Here is a small one with tight sizes, 2,400 a year. A hinge pin in a robot's rod passes through a fork and two ball bearings. Its thin end is 3.99 mm across and must be carried in the second cheek, in a 5 mm hole.

From the middle of the joint, the bearing's inner ring ends at 2.5 mm, the cheek runs from 3 to 6 mm, and the pin ends at 5.8 mm. An M3 button head screw, 5.7 mm across, goes into the pin's end and is tightened to 0.4 N m. It has to clamp the inner rings. It must never pull on the cheek, whatever the scatter of the lengths. The inner ring is 5.2 mm outside, and nothing may touch the shield beyond it. Play in the cheek isn't allowed. The joint is bonded, and must come apart for repair.

The screw must reach the inner ring past the cheek, so I use a bush that slides in the cheek's hole and is as long as the gap plus a margin. From ring to outer face is 3.5 mm. The bush is 3.85 mm long and stands 0.35 mm proud, so the screw's head lands on it and stays off the cheek.

It is 4.98 mm outside, which fits the 5 mm hole with a film of compound and stays inside the ring's 5.2 mm. The bore is 4 mm. At 0.4 N m the screw pulls some 670 N, and the end face of about 5.4 mm² then carries 124 MPa, which suits stainless 303.

Both ends are alike, with 0.1 mm chamfers, so it can't go in wrongly. It is turned, reamed and parted off, then faced to length on the parted end.

The part in build123d (millimetres):

```python
"""Pin bush. A sliding bush, alike at both ends, that carries the pin's end in the second cheek; z = 0 lies on the inner ring."""

from build123d import *

EYE_BEARING_BORE = 4
EYE_BEARING_W = 2.5
FORK_SIDE = 12
PIN_SHOULDER_D = 4.98
PIN_EDGE = 0.1
PIN_SHOULDER_L = FORK_SIDE / 2 - EYE_BEARING_W
BUSH_PROUD = 0.35  # the bush slides until it meets the ring; at any scatter of the lengths it ends 0.12 to 0.5 proud, so the screw never draws on the fork
BUSH_L = PIN_SHOULDER_L + BUSH_PROUD

with BuildPart() as bush:
    with BuildSketch():
        Circle(PIN_SHOULDER_D / 2)
    extrude(amount=BUSH_L)
    chamfer(bush.edges().filter_by(GeomType.CIRCLE), PIN_EDGE)
    Hole(EYE_BEARING_BORE / 2)

result = bush.part
```
